The upper of two stacked power modules needs something to slide and rest on. It weighs 0.8 kg, is 73.5 mm wide, and lies from y 323 to y 508, measured from the front of the box. Its underside is at z 44.4; the top of the module below is at z 43.1, and that one must slide freely too.

On each side stands a 0.8 mm sheet wall, with the inner faces 74.1 mm apart. Each wall has three slots, 20.2 mm long and 1 mm high, centred on y 340, 400 and 460 at z 43.9. The walls are brought together from the sides during assembly, and should hold this part without further hardware. We build 4,000 boxes a year with one in each.

Only 1.3 mm separates the modules, so the shelf is a single flat sheet without ribs or bends. I choose 0.8 mm galvanised steel. It lies 0.1 mm under the upper module and 0.4 mm over the lower one.

That is stiff enough. With 8 N spread over a 74 mm span and a length of 180 mm, it sags 5 x 8 x 74³ / (384 x 210,000 x 7.7) = 0.03 mm.

The plate is 73.9 mm wide, which leaves 0.1 mm to each wall. Three tabs a side, 20 mm long, pass through the slots and stand about 2 mm out beyond the walls, so the shelf is caught as soon as both walls are in place. A flat outline needs no forming tool, and the laser cuts it in one pass.

The part in FreeCAD (millimetres):

```python
"""Supply shelf. Between the two bays; its tabs stand in slots of the walls.

x = 0 is midway between the walls, and y runs from the front of the box.
z = 0 is the shelf's underside, which lies at z 43.5 in the box.
"""

import FreeCAD as App
import Part
from FreeCAD import Vector

THIN = 0.8
PSU_W = 73.5
PSU_L = 185
PSU_Y = 508
PSU_BAY = PSU_W + 0.6
SHELF_TABS = (340, 400, 460)
SHELF_TAB = 20

shelf_w = PSU_BAY - 0.2
shelf_l = PSU_L - 5
shelf = Part.makeBox(shelf_w, shelf_l, THIN, Vector(-shelf_w / 2, PSU_Y - shelf_l, 0))

tab_w = PSU_BAY + 6
tabs = [
    Part.makeBox(tab_w, SHELF_TAB, THIN, Vector(-tab_w / 2, y - SHELF_TAB / 2, 0))
    for y in SHELF_TABS
]

result = shelf.multiFuse(tabs).removeSplitter()
Part.show(result)
```
